At the wrist of each robot rod, two forks meet at right angles. The piece between them gives the joint its two crossing pivots, which must lie in one plane. Annual quantity: 360.

From the crossing point:

- Along x, the rod's fork has two ball bearings, 4 mm bore, with inner rings from 8.5 to 12.5 on each side.
- Along y, the platform's fork has two more, 4 mm bore, with inner rings from 7.5 to 12.5.

All four inner rings must be clamped from outside, touching nothing but the inner ring, which is at least 6.2 mm across. In each pair, one side must be adjustable in steps of 0.01 mm to set the preload. The forks turn 70° about x and 60° about y, either way, close round the piece.

The rod brings 250 N, shared by the two bearings on x. There is no room for a pin right through both ways, and no lubrication.

Since two through pins would collide, each bearing gets its own ground shoulder screw, four in all. The piece becomes a small block with a pilot and an M3 thread in each side. The screws' tips end 1.5 mm from the centre, so they do not block each other.

The body is 16.4 × 14.4 × 8 mm, and its sides clear the turning forks by 0.3 mm. The 3 mm bevels on its corners only take off weight: square corners would clear as well. On each axis one side has a raised land, 6 mm across and 0.3 mm high, that touches only the inner ring. The opposite side is flat and takes a 6 mm shim of about 0.3 mm, chosen to set the preload.

The 4 mm pilots hold the screw shoulders in line, so the threads do not have to. The longest overhang is on y, beside the shim: half the rod's force acts 2.8 mm outside the block, and bends a shoulder with 125 × 2.8/6.3 = 56 MPa.

I mill it from 303 stainless, which cuts cleanly and needs no coating that would change the pilots. The block is squared from one zero, and each face is then set up for its pilot.

The part in FreeCAD (millimetres):

```python
"""Cross."""

import math
import FreeCAD as App
import Part
from FreeCAD import Vector

F694 = {"width": 4, "proud": 1}
F624 = {"width": 5, "proud": 1}
YOKE = {"bearing": F694, "gap": 17}
FORK = {"bearing": F624, "gap": 15}
LAND_D, LAND = 6, 0.3  # one inner ring of a pivot is clamped on a land, the other on a shim of that size
PIVOT_BORE = 4
PIVOT_SHOULDER = 7
PIVOT_SHORT = 0.2  # the shoulder stops short of its pilot's floor
CROSS_T, CROSS_BEVEL = 8, 3


def cylinder_down(face, d, depth):
    """A cylinder from the face into the part."""
    cylinder = Part.makeCylinder(d / 2, depth, Vector(0, 0, -depth))
    return cylinder.transformed(face.toMatrix())


def side_face(x, turn=0):
    side = math.copysign(1, x)
    rotation = App.Rotation(Vector(0, 1, 0), Vector(0, 0, side), Vector(side, 0, 0), "ZXY")
    return App.Placement(Vector(), App.Rotation(Vector(0, 0, 1), turn)) * App.Placement(Vector(x, 0, 0), rotation)


def pivot_reach(clevis):
    """From the middle of a pivot to its screws' heads."""
    bearing = clevis["bearing"]
    clevis_w = clevis["gap"] + 2 * (bearing["width"] - bearing["proud"])
    return clevis_w / 2 + bearing["proud"]


def pivot_faces(clevis, turn=0):
    """The shim's and the land's end of one pivot, each with its pilot's depth."""
    floor = pivot_reach(clevis) - PIVOT_SHOULDER - PIVOT_SHORT
    return [(side_face(x, turn), abs(x) - floor) for x in (clevis["gap"] / 2 - LAND, -clevis["gap"] / 2)]


def pivot_seats(body, clevis, turn=0):
    faces = pivot_faces(clevis, turn)
    body = body.fuse(cylinder_down(faces[1][0], LAND_D, LAND))
    for face, depth in faces:
        body = body.cut(cylinder_down(face, PIVOT_BORE, depth))
    return body.cut(cylinder_down(faces[0][0], 3, clevis["gap"]))


CROSS_PIVOTS = ((YOKE, 0), (FORK, 90))
CROSS_L, CROSS_W = YOKE["gap"] - 2 * LAND, FORK["gap"] - 2 * LAND

x, y, z = CROSS_L / 2, CROSS_W / 2, -CROSS_T / 2
outline = [
    Vector(x, -y + CROSS_BEVEL, z),
    Vector(x, y - CROSS_BEVEL, z),
    Vector(x - CROSS_BEVEL, y, z),
    Vector(-x + CROSS_BEVEL, y, z),
    Vector(-x, y - CROSS_BEVEL, z),
    Vector(-x, -y + CROSS_BEVEL, z),
    Vector(-x + CROSS_BEVEL, -y, z),
    Vector(x - CROSS_BEVEL, -y, z),
]
cross = Part.Face(Part.makePolygon(outline + outline[:1])).extrude(Vector(0, 0, CROSS_T))
for clevis, turn in CROSS_PIVOTS:
    cross = pivot_seats(cross, clevis, turn)

result = cross
Part.show(result)
```
